This part closes the cable box on a patrol robot's deck and carries its beacon.

Datum: the centre of the box, on its rim; x rearward, y right.
- Box: 205 (x) by 208 (y) outside, 2 mm walls, 8 mm inside corner radius. The walls are held only by the pressure of this part.
- Four posts with M4 threads at x = ±75, y = ±84, their tops 2 below the rim.
- Beacon: 62 mm round base at x = 13.5, with two blind M4 threads 36 apart along x and a lead in its middle.
- Cable gland M16 x 1.5 with 8 mm of thread, at x = −80.5, y = −38. It must come out from above, with the box closed.
- Rain, sun and knocks.
- Yearly need: 120.

A gland that comes out from above can't have a loose nut, so the lid itself must hold its thread. That asks for 8 mm of metal, so I mill the lid from 6061-T6 plate; folded sheet would need a welded boss.

The plate is 205 x 208 with 10 mm corners, flush with the box. Beneath it a step of 200 x 203 locates it, with 0.5 mm of play all round. The step is only 1.5 deep and ends 0.5 mm above the posts. The four M4 screws therefore press the lid on the walls and don't bottom on the posts.

A 4 mm chamfer takes the sharp edge off the upper rim. The beacon is screwed from beneath through two 4.5 mm holes, with a 9 mm hole for its lead, so no screw head shows beside it.

The lid lies on the walls' 2 mm edges, flush with their outside, and bare metal would let the rain in there, at the screw holes, and under the beacon and the gland. So the lid is fitted with neutral silicone sealant: an unbroken bead on the box's rim, a ring under the beacon round its three holes, and some under the gland's hexagon and the heads of the four screws. The screws are tightened while it is wet, so that the lid still presses on the walls; the gap round the step takes what is squeezed inward. The gland's thread stays free of sealant, so the gland still unscrews from above. Whoever opens the box cuts the joint with a blade, and seals it anew.

The model, in FreeCAD:

```python
"""Rear lid. The silicone sealant that it is fitted with is left out."""

import FreeCAD as App
import Part
from FreeCAD import Vector

CLEAR = {3: 3.4, 4: 4.5, 5: 5.5, 6: 6.6, 8: 9}
SKIN = 2
HUT_X = (330, 535)
HUT_W = 208
HUT_R = 8
LID_T = 8
LID_STEP = 1.5
PILLARS = (150, 168)
HUT_MID = sum(HUT_X) / 2
BEACON_X, HUT_GLAND = 446, (352, -38)
SIDES = (-1, 1)


def rounded_plate(length, width, radius, height, z=0):
    box = Part.makeBox(length, width, height, Vector(-length / 2, -width / 2, z))
    corners = [e for e in box.Edges if e.BoundBox.ZLength > height / 2]
    return box.makeFillet(radius, corners)


def grid(size, z=0, at=(0, 0)):
    return [Vector(at[0] + a * size[0] / 2, at[1] + b * size[1] / 2, z) for a in SIDES for b in SIDES]


def drill(places, d, depth):
    return [Part.makeCylinder(d / 2, depth, p, Vector(0, 0, -1)) for p in places]


def within(place, places):
    return [place + p for p in places]


def pair(pitch, z=0):
    return [Vector(k * pitch / 2, 0, z) for k in SIDES]


length = HUT_X[1] - HUT_X[0]
lid = rounded_plate(length, HUT_W, HUT_R + SKIN, LID_T)
lid = lid.makeChamfer(4, [e for e in lid.Edges if e.CenterOfMass.z > LID_T - 0.001])

# step that locates it; it stays clear of the pillars, so that the screws clamp the housing
step = rounded_plate(length - 2 * SKIN - 1, HUT_W - 2 * SKIN - 1, HUT_R, LID_STEP, -LID_STEP)
lid = lid.fuse(step).removeSplitter()

beacon = Vector(BEACON_X - HUT_MID, 0, LID_T)
holes = drill(grid(PILLARS, LID_T) + within(beacon, pair(36)), CLEAR[4], LID_T + LID_STEP)
holes += drill([beacon], 9, LID_T + LID_STEP)
holes += drill([Vector(HUT_GLAND[0] - HUT_MID, HUT_GLAND[1], LID_T)], 16, LID_T + LID_STEP)  # M16 x 1.5 gland
lid = lid.cut(holes).removeSplitter()

result = lid
Part.show(result)
```
